- Carries the hinge of an engine hood's lid, and the foot of the gas spring that holds the lid open. One stands on each side; only one side has the spring.
- Datum: the lid's hinge axis. Distances are forward and up or down from it.
- Hinge and spring foot each use a shoulder screw with an M8 thread. The spring foot is 107 mm forward and 46 mm down.
- A 4 mm cross rib stands upright 81 to 85 mm forward. It has a slot, open from 42 mm down upward, to take this part.
- A second cross rib has its face 435 mm forward. It reaches from 28 mm below the axis to 11 mm above it.
- A charge-air pipe passes underneath, its top 73 mm down.
- Load: 400 N from the spring, which may all reach one hinge.
- Engine heat and vibration.
- 250 machines a year.

Hinge and spring foot must keep their distance, so one flat plate holds both. It is S235, 6 mm thick, enough to tap M8 directly, and laser-cut in one outline. Both sides use the same piece; the spare thread on one side costs less than a second part.

The plate runs 448 mm, from just behind the hinge to the second rib. The lower edge of its main strip lies 62 mm below the axis, 11 mm above the charge-air pipe, and its tail rises to the hinge. At the front it steps up, so that 30 mm of its end meets the second rib for the weld.

Where it crosses the first rib, a notch from below fits over the metal under the rib's slot. The two parts locate each other before welding.

The notch leaves 23.5 mm of height, the weakest section. With 400 N at the hinge, 81 mm away, the stress there is about 59 MPa.

CAD program (FreeCAD, mm):

```python
"""Hood stringer. Carries the lid's hinge and the foot of its gas spring.
y is forward and z up, from the machine's origin; the brief's datum, the hinge axis, lies at LID_HINGE (y, z)."""

import FreeCAD as App
import Part
from FreeCAD import Vector

WELD_PLAY = 0.4
HOOD_RIB_Y = (-150, 215)
LID_HINGE = (-585, 1014)
STRUT_BASE = (-478, 968)
HINGE_RIB_Y = -504
RIB_T = 4
RIB_LAP_Z = 972
STRINGER_T = 6


def hood_plate(points, tapped, notch):
    points = [Vector(-STRINGER_T / 2, y, z) for y, z in points]
    profile = Part.Face(Part.makePolygon([*points, points[0]]))
    plate = profile.extrude(Vector(STRINGER_T, 0, 0))
    holes = [Part.makeCylinder(8 / 2, STRINGER_T + 2, Vector(-STRINGER_T / 2 - 1, y, z), Vector(1, 0, 0))
             for y, z in tapped]
    return plate.cut([*holes, notch])


(y, z), end, low, high = LID_HINGE, HOOD_RIB_Y[0], RIB_LAP_Z - 20, RIB_LAP_Z + 16
nose = [(y + 60, high + 8), (y + 8, z + 13), (y - 8, z + 13), (y - 13, z + 6), (y - 13, z - 12), (y + 50, low)]

notch = Part.makeBox(STRINGER_T + 2, RIB_T + 2 * WELD_PLAY, RIB_LAP_Z,
                     Vector(-STRINGER_T / 2 - 1, HINGE_RIB_Y - WELD_PLAY, 0))

result = hood_plate([*nose, (end - 60, low), (end, high - 4), (end, high + 28), (end - 16, high + 28), (end - 24, high)],
                    [LID_HINGE, STRUT_BASE], notch)
Part.show(result)
```
